- Floor of a control-gear box, and ceiling of the drawer bay below.
- Datum: x from the cubicle's left side, y from the frame's front face, z from the deck's upper face.
- Side sheets at x 41.5 and 758.5; M5 screws at y 90 and 230, z -20. On the left sheet a 3 mm earth bar, y 280 to 330, rises to z -6.
- A bus duct passes at the rear: x 56 to 262, y 402 to 415, with three channels 24 wide at x 110, 170 and 230 that reach forward to y 346.
- The doors in front leave a gap from z -6.5 to 4.5, to be backed at y 0.
- The drawer's top edge is at z -9, its back at y 310. Drawn out 170, it tips and presses up with some 50 N.
- In one cubicle of three, which has a circuit breaker below and no drawers, a 7.6 kg transformer stands on screws at (68, 157) and (152, 43).
- The box's back panel stands on two screws, at (175, 220) and (625, 220), whose points reach z -8.
- The wall between drawers and cables stands below, and is riveted on from above at (603.5, 60) and (603.5, 300). The bay's rear wall is at y 415.
- Wires pass at (722, 130) in a 40 mm grommet; warm air rises near (680, 290).
- 600 a year.

This is a plate with many small duties, so it is punched from 1.52 mm galvanised sheet and folded; no paint is needed indoors.

The front edge is folded into a rail 20 mm deep that rises 16 mm and hangs 8 mm. It backs the whole door gap and stiffens the edge near the transformer.

Side flanges, folded down 32 mm, take the screws. They stop at y 260, ahead of the earth bar. Behind them the plate is 4.6 mm narrower on each side.

Two ribs, pressed 6 mm down, run from y 40 to 190. At 170 mm of travel the drawer's back is at y 140, under them, with only 1.5 mm to rise before they hold it.

The notches follow the duct with about 1 mm of room. Air passes eleven slots of 2.4 mm, too narrow for a 2.5 mm wire.

The part in CadQuery (millimetres):

```python
"""Top deck. Its front edge is folded into a rail that backs the gap under the top door."""

import math
import cadquery as cq

WIDTH = 800
MIDDLE = WIDTH / 2
PANEL_T = 1.52
FRAME_T = 2.28
SCREW_HOLE = 5.5
RIVET_HOLE = 4.1
SHEET_PILOT = 5
SMALL_PILOT = 3.3
POST_W = 40
POST_D = 50
RAIL_H = 40
BEAD_W, BEAD_CORNER = 12, 4  # of the ribs, at their lowest face
INNER_L, INNER_R = POST_W + PANEL_T, WIDTH - POST_W - PANEL_T
BAY_BACK = 415
FLANGE_HOLE = 15  # from the drawer side of the cable wall to its rivets
DECK_SCREW_YS, DECK_FLANGE, DECK_FLANGE_YS, DECK_INSET = (90, 230), 32, (POST_D + 2, 260), 2 * FRAME_T
DOOR_RAIL = (20, 16)  # the top deck's raised front edge behind the top door
CONTROL_Y = 200
CONTROL_SCREW_XS, CONTROL_FOOT_Y = (MIDDLE - 225, MIDDLE + 225), CONTROL_Y + 20
GROMMET_AT = (722, 130)
GROMMET_HOLE = 40
DECK_VENT, DECK_SLOTS = (680, 290), 11  # warm air rises through the top deck into the bus room
TRANSFORMER_AT, TRANSFORMER_FEET = (110, 100), ((-42, 57), (42, -57))
MARGIN = 15
SLOT_W = 2.4
SLOT_L = 68
SLOT_PITCH = 11
FRONT_W = 600
SHELF_LIP = 8
BAY_MIDDLE = MARGIN + FRONT_W / 2
BAY_R = 2 * BAY_MIDDLE - INNER_L
WALL_RIVET_YS = (60, 300)
RIB_XS, RIB_Y, RIB_L, RIB_H = (120, 510), 115, 150, 6  # hold down the drawer below
DROP_PITCH = 60
DROP_X = 170
DROP_XS = [DROP_X + k * DROP_PITCH for k in (-1, 0, 1)]
DUCT_FACE = 346
DUCT_WALL = 4
DUCT_ROOM = 16
DUCT_EDGES = (56, 262)


def folded(sheet, points, t):
    """Draws the section of a folded sheet: one face follows the points, the metal lies to their left; the inside radius is one thickness."""
    corners = [cq.Vector(*p) for p in points]
    ways = [(b - a).normalized() for a, b in zip(corners, corners[1:])]
    lefts = [cq.Vector(-way.y, way.x) for way in ways]
    near, far = [], []
    for corner, before, after, left, next_left in zip(corners[1:], ways, ways[1:], lefts, lefts[1:]):
        turn = math.atan2(before.cross(after).z, before.dot(after))
        reach = 2 * t if turn > 0 else -t
        centre = corner - before * (reach * math.tan(turn / 2)) + left * reach
        normals = (left, (left + next_left).normalized(), next_left)
        for side, arcs in ((0, near), (t, far)):
            arcs.append([(centre - n * (reach - side)).toTuple()[:2] for n in normals])

    sheet = sheet.moveTo(*points[0])
    for start, middle, end in near:
        sheet = sheet.lineTo(*start).threePointArc(middle, end)
    sheet = sheet.lineTo(*points[-1]).lineTo(*(corners[-1] + lefts[-1] * t).toTuple()[:2])
    for start, middle, end in reversed(far):
        sheet = sheet.lineTo(*end).threePointArc(middle, start)
    return sheet.lineTo(*(corners[0] + lefts[0] * t).toTuple()[:2]).close()


def block(xs, ys, zs):
    size = [b - a for a, b in (xs, ys, zs)]
    return cq.Workplane("XY").box(*size, centered=False).translate((xs[0], ys[0], zs[0]))


def about(size, middle=0):
    return middle - size / 2, middle + size / 2


rail = [(DOOR_RAIL[0], 0), DOOR_RAIL, (0, DOOR_RAIL[1]), (0, -SHELF_LIP)]

# A level plate with two flanges folded down; the vertical earth bar passes behind the left one.
plate = folded(
    cq.Workplane("YZ", origin=(INNER_L + DECK_INSET, 0, 0)), [(BAY_BACK, 0), *rail], PANEL_T
).extrude(INNER_R - INNER_L - 2 * DECK_INSET)
flanges = folded(
    cq.Workplane("XZ", origin=(0, DECK_FLANGE_YS[0], 0)),
    [(INNER_R, -DECK_FLANGE), (INNER_R, 0), (INNER_L, 0), (INNER_L, -DECK_FLANGE)],
    PANEL_T,
).extrude(DECK_FLANGE_YS[0] - DECK_FLANGE_YS[1])
deck_screws = (
    cq.Workplane("YZ", origin=(INNER_L, 0, 0))
    .pushPoints([(y, -RAIL_H / 2) for y in DECK_SCREW_YS])
    .circle(SCREW_HOLE / 2)
    .extrude(INNER_R - INNER_L)
)
plate = plate.union(flanges).cut(deck_screws)

front = folded(
    cq.Workplane("YZ", origin=(INNER_L + 0.2, 0, 0)), [(POST_D - 5, 0), *rail], PANEL_T
).extrude(INNER_R - INNER_L - 0.4)
plate = plate.union(front)

# The back of the tray below runs under these ribs, so that a drawn-out drawer can't tip.
rib = (
    cq.Workplane("XY")
    .placeSketch(
        cq.Sketch().rect(BEAD_W + 2 * RIB_H, RIB_L + 2 * RIB_H).vertices().fillet(BEAD_CORNER + RIB_H)
    )
    .extrude(RIB_H, taper=45)
    .rotate((0, 0, 0), (1, 0, 0), 180)
)
for x in RIB_XS:
    plate = plate.union(rib.translate((x, RIB_Y, -PANEL_T))).cut(rib.translate((x, RIB_Y, 0)))

# Lets the bus duct through the deck.
plate = plate.cut(block((DUCT_EDGES[0] - 1, DUCT_EDGES[1] + 1), (BAY_BACK - 15, BAY_BACK), (-PANEL_T, 0)))
for x in DROP_XS:
    plate = plate.cut(
        block(about(DUCT_ROOM + 2 * DUCT_WALL + 2, x), (DUCT_FACE - 1, BAY_BACK), (-PANEL_T, 0))
    )

result = (
    plate.copyWorkplane(cq.Workplane("XY"))
    .pushPoints([GROMMET_AT])
    .hole(GROMMET_HOLE)
    .pushPoints([(BAY_R + FLANGE_HOLE, y) for y in WALL_RIVET_YS])
    .hole(RIVET_HOLE)
    .pushPoints([(x, CONTROL_FOOT_Y) for x in CONTROL_SCREW_XS])
    .hole(SMALL_PILOT)
    .pushPoints([(TRANSFORMER_AT[0] + x, TRANSFORMER_AT[1] + y) for x, y in TRANSFORMER_FEET])
    .hole(SHEET_PILOT)
    .center(*DECK_VENT)
    .rarray(SLOT_PITCH, 1, DECK_SLOTS, 1)
    .rect(SLOT_W, SLOT_L)
    .cutThruAll()
)
```
